- Carries the handle, bolt and key cylinder of a panelboard door's latch; a finger reaches in below the handle.
- Millimetres from the door's face (z, outward) and from 29 above the cylinder's axis (y, up).
- Door: 2.5 thick, cut-out 26.8 wide, y -15.4 to 42.4.
- Handle: 21 wide, y 4 to 38, on a 3 x 26 pin at y 30, z -2.5. Its feet stop at z -13.5, its lifted tail at -5.3. Its toe, 5 wide, pushes the lug down; it sweeps y 35.6 to 24.4 and dips to z -15.
- Bolt: 13 wide, 10 above y 21; z -15.7 to -23.7; stops after sliding down 7.5. Lug 6 wide, y 27.7 to 31.7, forward to -10.5.
- Spring: 7 wide, in the bolt's window, foot at y -2.
- Cover: z -23.9; 3.5 screws at x ±8.8, y 29.
- Cylinder: 16, flats 13.5, head 19.
- 100 N on the locked handle: 263 N at the bolt (26 / 9.87), 281 N on the pin.
- Indoors; 6,000 yearly.

One part has to form a finger pocket, pivot a handle and guide a bolt. At 6,000 a year I mould it in glass-filled nylon with 2 mm walls.

The pocket is 22 mm wide and runs 17 mm below the handle, for the finger. Its floor stops the handle's feet, and two ribs stop the lifted tail. The 30 x 90 mm flange covers the cut-out by 1.6 mm each side.

Behind the floor, rails give the bolt 0.2 mm of play each side. A 7 mm slot lets the lug and the handle's toe through, and its lower end stops the bolt. A rib seats the spring; two bosses take the screws.

Slides core the pin's holes at 2.97 mm, a light press, and the door's cut-out shuts the pin in. The tug bears on them with about 23 MPa (281 / (2 x 3 x 2)). The press alone strains the nylon by about 1%, so this needs a test.

The part in FreeCAD (millimetres):

```python
"""Latch housing."""

import FreeCAD as App
import Part
from FreeCAD import Vector
from math import cos, radians, sin, tan

FACE_W, FACE_H, FACE_T, FACE_R, EDGE_R = 30, 90, 3, 2, 0.8
POCKET_W, POCKET_Y, POCKET_R = 22, (-13, 40), 1
HANDLE_Y = (4, 38)
LOCK_Y, LOCK_SEAT = -29, 2
WALL, FLOOR, DRAFT, PLAY = 2, -13.5, 1, 0.2
BODY_W, BODY_Y, BODY_BACK = POCKET_W + 2 * WALL, (POCKET_Y[0] - WALL, POCKET_Y[1] + WALL), FLOOR - WALL
PIVOT_Y = 30
PIVOT_Z = -2.5
PIVOT_SEAT_D = 2.97
LIFT = 40
HANDLE_T = 2.5
TOE_ARM = 10.5
TOE_R = 2
STOP_PITCH, STOP_L = 10.5, 3.5
HANDLE_BACK = FACE_T - HANDLE_T
TOE_Y, TOE_Z = PIVOT_Y + TOE_ARM * sin(radians(LIFT / 2)), PIVOT_Z - TOE_ARM * cos(radians(LIFT / 2))
STOP_Z = PIVOT_Z + (HANDLE_BACK - PIVOT_Z) * cos(radians(LIFT)) - (HANDLE_Y[1] - PIVOT_Y) * sin(radians(LIFT))
BOLT_W = 13
BOLT_T = 8
BOLT_WALL = 3
BOLT_R = 0.6
BOLT_DRAFT = 2
STROKE = 7.5
NOSE_W = 10
LUG_L = 4
LUG_SLOT_W = 7
SPRING_D = 7
SPRING_L = 20
SPRING_Y = -2
BOSSES, BOSS_D, PILOT_D, PILOT_DEPTH = [(-8.8, 29), (8.8, 29)], 7, 2.8, 8.5
RETAINER_Y = (-7, 44)
BOLT_FRONT = BODY_BACK - PLAY
BOLT_BACK = BOLT_FRONT - BOLT_T
RAIL_BACK = BOLT_BACK - PLAY
SHOULDER_Y = SPRING_Y + SPRING_L + BOLT_WALL
LUG_Y = TOE_Y - TOE_R + (TOE_Z - BOLT_FRONT) * tan(radians(BOLT_DRAFT))
LOCK_HEAD_D = 19
LOCK_D = 16
LOCK_FLATS = 13.5
LOCK_HOLE_D, LOCK_HOLE_FLATS = LOCK_D + PLAY, LOCK_FLATS + PLAY

Z_AXIS = Vector(0, 0, 1)


def span(size, middle=0):
    return middle - size / 2, middle + size / 2


def patch(xs, ys, z, radius=0):
    """A rectangle between two x and two y."""
    (x0, x1), (y0, y1) = xs, ys
    if not radius:
        return Part.makePolygon([Vector(x0, y0, z), Vector(x1, y0, z), Vector(x1, y1, z),
                                 Vector(x0, y1, z), Vector(x0, y0, z)])
    r = radius
    return Part.Wire([
        Part.makeLine(Vector(x0 + r, y0, z), Vector(x1 - r, y0, z)),
        Part.makeCircle(r, Vector(x1 - r, y0 + r, z), Z_AXIS, 270, 360),
        Part.makeLine(Vector(x1, y0 + r, z), Vector(x1, y1 - r, z)),
        Part.makeCircle(r, Vector(x1 - r, y1 - r, z), Z_AXIS, 0, 90),
        Part.makeLine(Vector(x1 - r, y1, z), Vector(x0 + r, y1, z)),
        Part.makeCircle(r, Vector(x0 + r, y1 - r, z), Z_AXIS, 90, 180),
        Part.makeLine(Vector(x0, y1 - r, z), Vector(x0, y0 + r, z)),
        Part.makeCircle(r, Vector(x0 + r, y0 + r, z), Z_AXIS, 180, 270),
    ])


def drafted_patch(xs, ys, start, end, radius=0, angle=DRAFT):
    """A rectangle extruded from one height to another, and drafted toward the second."""
    inset = abs(end - start) * tan(radians(angle))
    far_xs = xs[0] + inset, xs[1] - inset
    far_ys = ys[0] + inset, ys[1] - inset
    far_radius = radius - inset if radius else 0
    return Part.makeLoft([patch(xs, ys, start, radius), patch(far_xs, far_ys, end, far_radius)], True, True)


def drafted_disc(diameter, start, end, angle=DRAFT):
    """A circle extruded from one height to another, and drafted toward the second."""
    inset = abs(end - start) * tan(radians(angle))
    (low, r_low), (high, r_high) = sorted([(start, diameter / 2), (end, diameter / 2 - inset)])
    return Part.makeCone(r_low, r_high, high - low, Vector(0, 0, low), Z_AXIS)


def edges_at(shape, z):
    return [e for e in shape.Edges if abs(e.CenterOfMass.z - z) < 1e-3]


def finger_pocket():
    pocket = drafted_patch(span(POCKET_W), POCKET_Y, FACE_T, FLOOR, POCKET_R)
    return pocket.makeFillet(WALL / 4, edges_at(pocket, FLOOR))


def pivot_bore(diameter, length=FACE_W):
    return Part.makeCylinder(diameter / 2, length, Vector(-length / 2, PIVOT_Y, PIVOT_Z), Vector(1, 0, 0))


def lock_hole():
    """A double-D, widening toward the lock's seat."""
    # the cone's seam is turned to a flat, where it is cut away
    hole = drafted_disc(LOCK_HOLE_D, 0, LOCK_SEAT, -DRAFT).rotated(Vector(0, 0, 0), Z_AXIS, 90)
    flats = drafted_patch(span(2 * LOCK_HOLE_D), span(LOCK_HOLE_FLATS), 0, LOCK_SEAT, angle=-DRAFT)
    return hole.common(flats)


guides = [(BOLT_W, (RETAINER_Y[0], SHOULDER_Y - STROKE)), (NOSE_W, (SHOULDER_Y + WALL, POCKET_Y[1]))]
rails = [drafted_patch(span(WALL, x), ys, BODY_BACK, RAIL_BACK)
         for width, ys in guides for x in span(width + 2 * PLAY + WALL)]
spring_seat = drafted_patch(span(SPRING_D), (SPRING_Y - WALL, SPRING_Y), BODY_BACK, RAIL_BACK, BOLT_R)
lug_slot = drafted_patch(span(LUG_SLOT_W), (LUG_Y - LUG_L - STROKE, TOE_Y + TOE_R + 2 * PLAY),
                         BODY_BACK, FLOOR, BOLT_R)

flange = drafted_patch(span(FACE_W), span(FACE_H), 0, FACE_T, FACE_R)
flange = flange.makeFillet(EDGE_R, edges_at(flange, FACE_T))
tray = drafted_patch(span(BODY_W), BODY_Y, 0, BODY_BACK, POCKET_R + WALL)
housing = flange.fuse(tray).removeSplitter().cut(finger_pocket())

# the lifted handle's tail lands on these ribs
stops = [drafted_patch(span(WALL, x), (POCKET_Y[1] - STOP_L, POCKET_Y[1] + WALL / 2), FLOOR, STOP_Z)
         for x in span(STOP_PITCH)]

bosses, pilots = [], []
for x, y in BOSSES:
    # each boss has its seam on the inner side, inside the rail
    boss = drafted_disc(BOSS_D, BODY_BACK, RAIL_BACK).rotated(Vector(0, 0, 0), Z_AXIS, 180 if x > 0 else 0)
    bosses.append(boss.translated(Vector(x, y, 0)))
    pilot = drafted_disc(PILOT_D, RAIL_BACK, RAIL_BACK + PILOT_DEPTH, DRAFT / 2)
    pilots.append(pilot.translated(Vector(x, y, 0)))

for rib in [*stops, *rails, spring_seat, *bosses]:
    housing = housing.fuse(rib)
housing = housing.removeSplitter()

lock_head = drafted_disc(LOCK_HEAD_D + 2 * PLAY, FACE_T, LOCK_SEAT)
lock_cuts = [cutter.translated(Vector(0, LOCK_Y, 0)) for cutter in (lock_hole(), lock_head)]
for cutter in [*pilots, lug_slot, *lock_cuts, pivot_bore(PIVOT_SEAT_D)]:
    housing = housing.cut(cutter)

result = housing.removeSplitter()
Part.show(result)
```
